This part draws an estimated 60 W at 80 K out of a vacuum pump's radiation shield and passes it to helium expanding inside it. Heights run up from its contact face with the shield, which has a 70 mm hole and eight M4 screws on a 102 mm circle: a stainless tube, 34 mm outside and 32 mm inside, comes from below and ends at 12 mm; another, 83 mm outside and 80 mm inside, comes from above and ends at 48 mm; and the end of a 79.6 mm displacer moves between 19 and 44 mm. Both tubes are honed after joining, sprung rings about 36 mm across must slip into the 32 mm bore from above, the assembly is lowered through a 118 mm neck, trapped helium may reach 3.45 MPa against vacuum outside, and 300 are needed a year.

Heat has to cross from the shield to the gas with little loss, so the part is copper, in the oxygen-free grade that suits vacuum brazing. It is turned and bored from both ends.

A flange of 112 × 12 mm passes the neck with 3 mm to spare all round and gives the shield about 60 cm² of contact. Its eight M4 holes lie outside the sleeve, so they cannot leak helium.

From 18 to 48 mm the bore is bare copper. The displacer's end never leaves this stretch, so the cold gas always has copper round it. The bore is 80.2 mm, which keeps the hone for the 80 mm tube off the copper and leaves a 0.3 mm gap round the displacer.

The floor narrows from 38 to 32 mm over 6 mm of height and closes the sprung rings as they go down.

Brazing leaves copper soft. The 92 mm sleeve therefore has a 5.9 mm wall, and the stress stays at 3.45 × 40.1 / 5.9 = 23 MPa. The tubes sit in sockets 8 and 12 mm deep.

The model, in build123d:

```python
"""First station."""

from math import cos, radians, sin
from build123d import *

SLIP = 0.1
BORE_1 = 80
TUBE_1 = 83
BORE_2 = 32
TUBE_2 = 34
HUB_D = 92
STATION_1_D = 112
STATION_1_PCD = 102
STATION_T = 12
FUNNEL_D, FUNNEL_L = 38, 6  # closes the sprung rings as they enter the 32 mm bore
SWEPT_L, BRAZE_L, HONE_RELIEF = 30, 8, 0.2  # the 80 mm bore ends in bare copper, which the cold gas sweeps


def polar(r, angle):
    return r * cos(radians(angle)), r * sin(radians(angle))


def circle_of(pcd, count, start=0):
    return [polar(pcd / 2, start + 360 * k / count) for k in range(count)]


CENTRE = [(0, 0)]
SHIELD_HOLES = circle_of(STATION_1_PCD, 8, 22.5)


def top(z):
    return Plane.XY.offset(z)


def boss(d, z0, z1, at=CENTRE, mode=Mode.ADD):
    with Locations(*[(x, y, (z0 + z1) / 2) for x, y in at]):
        Cylinder(d / 2, abs(z1 - z0), mode=mode)


def bore(d, z0, z1, at=CENTRE):
    boss(d, z0, z1, at, Mode.SUBTRACT)


def revolved(section, mode=Mode.ADD):
    revolve(Face(Wire.make_polygon([(d / 2, 0, z) for d, z in section])), Axis.Z, mode=mode)


def hole(d, depth, face, at=CENTRE):
    with Locations(face), Locations(*at):
        Cylinder(d / 2, depth, align=(Align.CENTER, Align.CENTER, Align.MAX), mode=Mode.SUBTRACT)


def station_sleeve(outside, inside, tube, floor):
    """The copper end of a bore, and the socket for its tube."""
    mouth = floor + SWEPT_L + BRAZE_L
    boss(outside, 0, mouth)
    bore(inside + HONE_RELIEF, floor, mouth)
    hole(tube + SLIP, BRAZE_L, top(mouth))


with BuildPart() as part:
    boss(STATION_1_D, 0, STATION_T)
    station_sleeve(HUB_D, BORE_1, TUBE_1, STATION_T + FUNNEL_L)
    revolved([(0, STATION_T), (BORE_2, STATION_T), (FUNNEL_D, STATION_T + FUNNEL_L), (0, STATION_T + FUNNEL_L)], Mode.SUBTRACT)
    bore(TUBE_2 + SLIP, 0, STATION_T)
    bore(4, 0, STATION_T, SHIELD_HOLES)

result = part.part
```
